Each of a clamp lever's two pivots needs a removable fastener that is also the axle, 10,000 a year in all. It passes through a 10 mm eye in one fork leg, its outer mouth countersunk by 0.3 mm at 45° to clear a radius under the head, a greased bush with a 10 mm bore and 19.8 mm length, pressed at its ends into two 5 mm plates 10 mm apart, and a 10 mm eye in the other leg; the legs are 6.3 mm thick there, with their inner faces 21.4 mm apart and flat seats 14 mm across on the outside. Each leg pulls with 9.9 kN while the bush holds the middle. The axle has to turn with the lever, up to 80° inside the bush, and tightening it must not squeeze the legs together.

Legs that must not be squeezed call for a shouldered bolt. The shank is 34 long, equal to the distance over the two outer seats, so the nut pulls its washer onto the shoulder and not onto the leg. An M6 thread of 10 mm follows. A straight knurl, 10.1 across and 6 long under the head, bites into the first eye and makes the bolt turn with the lever.

The rest of the shank is ground to 9.94 to run in the bush. A low head, 11.5 by 2.5, sits within the 14 mm seat.

The critical stress is bending: 9,900 × 3.95 / 96.4 = 406 MPa at the bush's mouth, or 650 MPa if the load settles at mid-plate. 16MnCr5 gives a tough core for that and a hard shank for wear, while the thread is kept free of case so that it stays tough. At 10,000 a year, cold heading with rolled thread and knurl wastes little steel. Radii of 0.3 ease the corners.

The part in build123d (millimetres):

```python
"""Pivot bolt."""

from build123d import *

BORE = 10
PLAY = 0.06
LEAD = 0.6
ROOT_R = 0.3
SPOT_Y = 17
BOLT_HEAD_D, BOLT_HEAD_H, BOLT_HEAD_R = 11.5, 2.5, 1
THREAD, PITCH = 6, 1
BLANK_R = (THREAD - 0.65 * PITCH) / 2  # before the thread is rolled
SHANK_D, SHANK_L = BORE - PLAY, 2 * SPOT_Y  # fills both eyes; the nut draws its washer onto the shoulder
KNURL_D, KNURL_L = BORE + 0.1, 6  # a straight knurl, drawn plain, keys the bolt to the near eye
BOLT_L = 45
THREAD_L = BOLT_L - SHANK_L - PITCH

with BuildPart() as bolt:
    with BuildSketch(Plane.XZ) as half:
        Polygon((0, -BOLT_L), (THREAD / 2, -BOLT_L), (THREAD / 2, THREAD_L - BOLT_L), (BLANK_R, THREAD_L - BOLT_L),
                (BLANK_R, -SHANK_L), (SHANK_D / 2, -SHANK_L), (SHANK_D / 2, -KNURL_L), (KNURL_D / 2, -KNURL_L),
                (KNURL_D / 2, 0), (BOLT_HEAD_D / 2, 0), (BOLT_HEAD_D / 2, BOLT_HEAD_H), (0, BOLT_HEAD_H), align=None)
        fillet(half.vertices().sort_by_distance((BOLT_HEAD_D / 2, BOLT_HEAD_H))[0], BOLT_HEAD_R)
        for corner in (KNURL_D / 2, 0), (SHANK_D / 2, -SHANK_L), (BLANK_R, -SHANK_L):
            fillet(half.vertices().sort_by_distance(corner)[0], ROOT_R)
        chamfer(half.vertices().sort_by_distance((THREAD / 2, -BOLT_L))[0], LEAD)
    revolve(axis=Axis.Z)

result = bolt.part
```
